The belts of a small conveyor are tensioned by moving the bearing block at each end of the idler shaft. A fixed abutment on each side plate has to hold the adjusting screw.

- Side plate: flat, 5 mm thick, with two M4 threads 26 mm apart, one above and one below shaft height, 41 mm inboard of the shaft.
- Bearing block: 14 mm thick on the same plate. Its near edge lies 13 mm from the line of the M4 threads and moves 5 mm each way.
- An M6 × 25 hexagon screw pushes that edge at shaft height, with up to 280 N.
- The screw is turned with a spanner from the end of the conveyor's side, with the belts running.
- Nothing may stand more than 20 mm off the plate, screw heads included.
- 120 a year.

A short piece of S235 bar, 40 × 16 × 12 mm, sawn, drilled, tapped and zinc plated, is all this needs.

The M6 thread runs through the 12 mm width, so it holds over two diameters. Its axis lies 8 mm off the plate and meets the 14 mm bearing block near mid-thickness. In the middle position the screw stands out 7 mm toward the bearing block, and its head is 6 mm from the jack. That allows the 5 mm of travel either way.

Two 4.5 mm holes, 26 mm apart, pass the M4 screws above and below the adjusting screw. The push tries to tip the block over its 12 mm foot: 280 × 8/6 = 373 N, or about 190 N in each M4 screw, which is little for that size.

At 16 mm high, with low button heads, the whole stands about 18 mm off the plate.

CAD program (OpenSCAD, mm):

```openscad
// Jack block. Its screw pushes an idler block out, to tension and track the belt: 280 N for the rated load.

$fn = 96;

jack = [12, 40, 16];
jack_pitch = 26;
clearance_4 = 4.5;
screw_d = 6;
eps = 0.01;

w = jack[0];
t = jack[2];

difference() {
    translate([-w / 2, -jack[1] / 2, 0])
        cube(jack);

    for (k = [-1, 1])
        translate([0, k * jack_pitch / 2, -eps])
            cylinder(d = clearance_4, h = t + 2 * eps);

    translate([0, 0, t / 2])
        rotate([0, 90, 0])
            cylinder(d = screw_d, h = w + 2 * eps, center = true);
}
```
